Design the frame that holds a tilting camera in a robot's head. Datum: the middle of its mounting face; x is sideways, y backward, z up.

It stands on a flat plate with four M5 screws on a 64 mm circle, at 45 degrees. Cables come up through the middle and need 30 mm.

The tilt axis runs along x, at y = -10 and z = 135. Between the supports swings a cradle, 140 mm wide. A gearmotor stands outside on the -x side, its face at x = -76. It has a 6 mm shaft on the tilt axis and four M3 threads, 52 and 66 mm below that axis and 9 mm to each side of it. Their screws enter from inside. At the +x side the cradle's pin runs in a plain bush, 10 mm outside.

Camera and cradle weigh 1.1 kg, and the gearmotor 0.2 kg, centred some 45 mm below the tilt axis; bumps triple these weights, in any direction. Dry inside, 60 a year.

Two supports and a base make a U, which I bend from one piece of 80 x 3 mm flat bar in 5052 aluminium. It is 152 mm wide outside, so the motor's face lies flat on one leg, and 146 inside, which leaves 3 mm on each side of the cradle. The legs end 24 mm above the tilt axis.

If the motor's leg takes the whole sideways bump, 32 N x 135 mm + 6 N x 90 mm = 4,860 N mm acts on 80 x 3² / 6 = 120 mm³, or 40.5 MPa.

Bending can't place the two pivot holes well enough, so every hole is drilled afterwards in a jig. Both pivot holes are reamed to 10 mm: one holds the bush, the other lets the 6 mm shaft pass.

The motor's screws go in from inside, where the opposite leg blocks the driver. That leg therefore has four 8 mm holes in line with them. The base has a 30 mm opening for the cables and 5.5 mm holes for the M5 screws.

The part in FreeCAD (millimetres):

```python
"""Yoke."""

import math
import FreeCAD as App
import Part
from FreeCAD import Vector

SIDES = (1, -1)
CLEAR = {2.2: 2.6, 2.9: 3.4, 3: 3.4, 3.5: 4, 4: 4.5, 5: 5.5, 6: 6.6, 8: 9, 10: 11}  # clearance holes
BEND_R = {3: 4, 5: 6, 8: 15}  # inner radius of folds, by thickness
HEAD_WALL = 3
HEAD_FLOOR = 1281
HEAD_PCD = 64
HEAD_PLATE_T = 6
HEAD_PLATE_Z = HEAD_FLOOR + HEAD_WALL
SHEET = 3
YOKE_W = 80
TILT_AT = (-10, 1425)
YOKE_HALF = 76
TILT_SCREWS = ((9, -52), (-9, -52), (9, -66), (-9, -66))
DRIVER_HOLE = 8  # in the yoke's other leg, for the driver that turns the tilt motor's screws


def sin(a):
    return math.sin(math.radians(a))


def cos(a):
    return math.cos(math.radians(a))


def circle(across, count, start=0):
    return [(across / 2 * cos(start + 360 * k / count), across / 2 * sin(start + 360 * k / count)) for k in range(count)]


def drill(part, places, d, axis, depth=24):
    """Holes in the part, along the axis through each place and reaching as far in as out."""
    holes = [Part.makeCylinder(d / 2, depth, Vector(*p) - axis * (depth / 2), axis) for p in places]
    return part.cut(holes)


def rounded_block(half, bottom, top, radius):
    """A block as wide as the yoke, with its two lower edges along y rounded."""
    block = Part.makeBox(2 * half, YOKE_W, top - bottom, Vector(-half, -YOKE_W / 2, bottom))
    edges = [e for e in block.Edges
             if abs(e.CenterOfMass.z - bottom) < 1e-4 and abs(abs(e.CenterOfMass.x) - half) < 1e-4]
    return block.makeFillet(radius, edges)


UP = Vector(0, 0, 1)
ACROSS = Vector(1, 0, 0)
YOKE_Z = HEAD_PLATE_Z + HEAD_PLATE_T


def make_yoke():
    """About the upright axis through the middle of the base. Heights run from the floor under the robot: the mounting face is at z = 1290."""
    y, z = TILT_AT
    top = z + 24
    outside = rounded_block(YOKE_HALF, YOKE_Z, top, BEND_R[SHEET] + SHEET)
    inside = rounded_block(YOKE_HALF - SHEET, YOKE_Z + SHEET, top, BEND_R[SHEET])
    yoke = outside.cut(inside)
    yoke = drill(yoke, [(0, 0, YOKE_Z)], 30, UP)
    yoke = drill(yoke, [(u, v, YOKE_Z) for u, v in circle(HEAD_PCD, 4, 45)], CLEAR[5], UP)
    yoke = drill(yoke, [(s * YOKE_HALF, y, z) for s in SIDES], 10, ACROSS)
    yoke = drill(yoke, [(-YOKE_HALF, y + u, z + v) for u, v in TILT_SCREWS], CLEAR[3], ACROSS)
    yoke = drill(yoke, [(YOKE_HALF, y + u, z + v) for u, v in TILT_SCREWS], DRIVER_HOLE, ACROSS)
    return yoke.removeSplitter()


result = make_yoke()
Part.show(result)
```
